Between the end of a stator tooth's iron core and the copper wound round it goes this insulator, 24 to a motor and 960,000 a year, at up to 130 °C and 325 V, with 2.5 mm of creepage to the iron. With the core's end at z = 0 and y measured outward from the motor's axis, the tooth is 4 wide from y 16.2 to 23 and has a 1.5 mm hole at y 24.1, and 0.15 mm film lines its sides and stands out 2.4; the coil builds up 1.8 high at its inner end and 3.05 at its outer end. At the rear end two 0.8 mm pins with a 0.88 knurl, feet at z = 3, stand at x ±2.3, y 23.9 and pass through a board whose underside is at z = 6.8; at the front a metal shoulder begins at radius 25.45, and the rotor's bore has radius 15.

It has to hold wire, pins and board, and stay stiff at 130 °C. Glass-filled, flame-retardant PBT does that and moulds well at nearly a million a year.

The foot is 2.4 high, level with the film's edge. On it the coil's seat rises to 2.8 and is 4.3 wide, so it laps over the film on both sides and keeps the wire 2.8 from the iron. The shortest creepage path is less: 0.15 across the film's edge and 2.4 down between film and foot, 2.55 against the 2.5 needed. The seat's corners are rounded 0.35 to spare the enamel.

Two cheeks hold the winding. The inner one is 4.8 high for a coil that reaches 4.6 there, and the outer one 5.9 for 5.85. The outer cheek ends at radius 25.1, inside the metal shoulder, and a stub on it carries the board at 6.8.

A 1.45 peg, 1.5 long, locates the part until the coil traps it. The pins press into 0.79 holes, where their knurl bites; at the front end these stay empty, so one moulding serves both.

The part in CadQuery (millimetres):

```python
"""Insulator. It caps the stack's end at z = 0. Its foot stands between the slot liners; the coil's seat and the cheeks close over their edges."""

import math

import cadquery as cq

DRAFT = 1
LEAD_IN = 0.3
STATOR_R = 26
TOOTH_W = 4
YOKE_Y = 23
SHOE_Y = 16.2
TOOTH_ROOT_R = 0.3
STACK_HOLE_AT = (0, 24.1)
PEG_D = 1.45
PEG_L = 1.5
LINER_T = 0.15
LINER_OUT = 2.4
COIL_SEAT_H = 2.8
COIL_CORNER = 0.35
INNER_CHEEK_H, INNER_CHEEK_Y, INNER_CHEEK_W = 4.8, 15.3, 7.8
OUTER_CHEEK_H, OUTER_CHEEK_R, OUTER_CHEEK_W, BOARD_REST_H = 5.9, 25.1, 11.8, 6.8
PIN_X = 2.3
PIN_Y = 23.9
PIN_FOOT = 3
PIN_HOLE = 0.79

tooth, shoe, yoke = TOOTH_W / 2, INNER_CHEEK_W / 2, OUTER_CHEEK_W / 2

right = [(shoe, INNER_CHEEK_Y), (shoe, SHOE_Y), (tooth, SHOE_Y), (tooth, YOKE_Y), (yoke, YOKE_Y), (yoke, STATOR_R)]
foot = (
    cq.Workplane("XY")
    .polyline(right + [(-x, y) for x, y in right[::-1]])
    .close()
    .extrude(LINER_OUT)
    .intersect(cq.Workplane("XY").circle(OUTER_CHEEK_R).extrude(LINER_OUT))
    .edges("|Z")
    .edges(cq.selectors.BoxSelector((-tooth - 0.01, SHOE_Y - 0.01, 0), (tooth + 0.01, YOKE_Y + 0.01, LINER_OUT)))
    .fillet(TOOTH_ROOT_R)
)

peg = (
    cq.Workplane("XY")
    .center(*STACK_HOLE_AT)
    .circle(PEG_D / 2)
    .extrude(-PEG_L)
    .faces("<Z")
    .chamfer(LEAD_IN)
)

seat = (
    cq.Workplane("XZ", origin=(0, SHOE_Y, LINER_OUT))
    .rect(TOOTH_W + 2 * LINER_T, COIL_SEAT_H - LINER_OUT, centered=(True, False))
    .extrude(SHOE_Y - YOKE_Y)
    .edges("|Y and >Z")
    .fillet(COIL_CORNER)
)

inner_cheek = (
    cq.Workplane("XY", origin=(0, INNER_CHEEK_Y, LINER_OUT))
    .rect(INNER_CHEEK_W, SHOE_Y + LINER_T - INNER_CHEEK_Y, centered=(True, False))
    .extrude(INNER_CHEEK_H - LINER_OUT, taper=DRAFT)
)

corner_y = math.sqrt(OUTER_CHEEK_R**2 - yoke**2)
outer_cheek = (
    cq.Workplane("XY", origin=(0, 0, LINER_OUT))
    .moveTo(-yoke, YOKE_Y - LINER_T)
    .lineTo(yoke, YOKE_Y - LINER_T)
    .lineTo(yoke, corner_y)
    .threePointArc((0, OUTER_CHEEK_R), (-yoke, corner_y))
    .close()
    .extrude(OUTER_CHEEK_H - LINER_OUT, taper=DRAFT)
)

board_rest = cq.Workplane(
    obj=cq.Solid.makeCone(0.9, 0.8, BOARD_REST_H - OUTER_CHEEK_H, pnt=cq.Vector(0, PIN_Y, OUTER_CHEEK_H))
)

insulator = (
    foot.union(peg)
    .union(seat)
    .union(inner_cheek)
    .union(outer_cheek)
    .union(board_rest)
    .copyWorkplane(cq.Workplane("XY", origin=(0, 0, OUTER_CHEEK_H)))
    .pushPoints([(PIN_X, PIN_Y), (-PIN_X, PIN_Y)])
    .hole(PIN_HOLE, OUTER_CHEEK_H - PIN_FOOT)
)

result = insulator
```
